Requirements for the piece that joins two folding blades to a drone's motor. Heights are from the top of the motor's central boss, on the rotor's axis.

- Motor: boss 29.95 mm across, standing 5 mm above the motor's top; shaft 9.9 mm, passing up through; four tapped M3 holes at 10.5 mm radius.
- Blades: pivots 36 mm from the axis, on opposite sides. Each root is 34 mm wide and 11 mm thick, between 0.5 mm shims, and has straight flanks.
- Each blade turns on a steel sleeve, 7.98 mm outside, held by an M5 screw from above. A thin plate over the roots holds the sleeve's upper end.
- Blades fold 90° either way, and need a stop there.
- At 4,800 rpm each blade pulls 2.6 kN, about half of it on this piece; it also lifts 63 N.
- The propeller must be balanced after assembly.
- 1,200 a year.

Two blades pull this piece apart, so it is one bar from pivot to pivot, milled from 6061-T6. It is 8 mm thick and tapers from 38 mm wide at the middle to round ends of 11 mm radius.

Underneath, a recess 3 mm deep fits over the motor's boss and centres the hub, so the 10.2 mm shaft hole needn't. The hub's underside stays 2 mm clear of the motor.

Each sleeve stands in a bore 8 mm wide and 2 mm deep, where 1.3 kN presses with about 81 MPa. Its screw has 6 mm of M5 thread below. Two upright lugs face the roots with 0.1 mm of play; a folded blade's flank comes to rest on them.

Two pockets underneath, 5.5 mm deep, save weight and take balancing putty. About 117 mm² remains at the weakest section there, so the pull makes some 11 MPa on average. It enters through the shallow bores, 2 mm above that section's centroid, and so bends the bar too: the top face sees about 23 MPa, against some 240 MPa at yield. Bending by the lift comes on top, and is to be tested.

The model, in build123d:

```python
"""Propeller hub. z = 0 is the motor's foot, 40 below the top of its boss."""

import math
from build123d import *

def sin(degrees):
    return math.sin(math.radians(degrees))


def cos(degrees):
    return math.cos(math.radians(degrees))


def both(*points):
    """Each point of the first quarter with its images in the other three."""
    return list(dict.fromkeys((i * x + 0, j * y + 0) for x, y in points for i in (1, -1) for j in (1, -1)))


UP = (Align.CENTER, Align.CENTER, Align.MIN)
CLEAR = {3: 3.3, 4: 4.3, 5: 5.3}  # clearance holes
BELL_BOSS_D = 30
BELL_BOSS_Z = 40
SHAFT_TOP = 57
SHAFT_NECK = 10
HUB_Z = (37, 45)
HUB_BORE = SHAFT_NECK + 0.2
HUB_SCREW_R = 10.5
HUB_WAIST_R = 19
HUB_END_R = 11
HUB_POCKET_X, HUB_POCKET = 23.5, (13, 18, 5.5)  # underneath; they take the propeller's balancing putty
BLADE_PIVOT = 36
ROOT_R = 17
PIVOT_D = 8
PIVOT_PILOT = 2
STOP_LUG = (5, 14, 7.5)


def lozenge(waist, end):
    """The outline of the propeller's hub pieces."""
    slope = math.degrees(math.asin((waist - end) / BLADE_PIVOT))
    with BuildSketch() as outline:
        with BuildLine():
            for turn in (1, -1):
                a, b = Vector(waist * sin(slope), waist * cos(slope)), Vector(BLADE_PIVOT + end * sin(slope), end * cos(slope))
                ThreePointArc(Vector(-a.X, a.Y) * turn, (0, waist * turn), a * turn)
                Line(a * turn, b * turn)
                ThreePointArc(b * turn, ((BLADE_PIVOT + end) * turn, 0), Vector(b.X, -b.Y) * turn)
                Line(Vector(b.X, -b.Y) * turn, Vector(a.X, -a.Y) * turn)
        make_face()
    return outline.sketch


HUB_SCREWS = both((HUB_SCREW_R, 0), (0, HUB_SCREW_R))
PIVOTS = both((BLADE_PIVOT, 0))

with BuildPart() as hub:
    extrude(Plane.XY.offset(HUB_Z[0]) * lozenge(HUB_WAIST_R, HUB_END_R), HUB_Z[1] - HUB_Z[0])
    with Locations(*[(x, 0, HUB_Z[1]) for x, _ in both((BLADE_PIVOT - ROOT_R - 0.1 - STOP_LUG[0] / 2, 0))]):
        Box(*STOP_LUG, align=UP)  # a folded blade lies against these
    Cylinder(BELL_BOSS_D / 2, BELL_BOSS_Z, align=UP, mode=Mode.SUBTRACT)
    Hole(HUB_BORE / 2, SHAFT_TOP)
    with Locations(*HUB_SCREWS):
        Hole(CLEAR[3] / 2, SHAFT_TOP)
    with Locations(*[(x, y, HUB_Z[1]) for x, y in PIVOTS]):
        CounterBoreHole(5 / 2, PIVOT_D / 2, PIVOT_PILOT)
    with BuildSketch(Plane.XY.offset(HUB_Z[0])):
        with Locations(*both((HUB_POCKET_X, 0))):
            RectangleRounded(*HUB_POCKET[:2], 4.5)
    extrude(amount=HUB_POCKET[2], mode=Mode.SUBTRACT)

result = hub.part
```
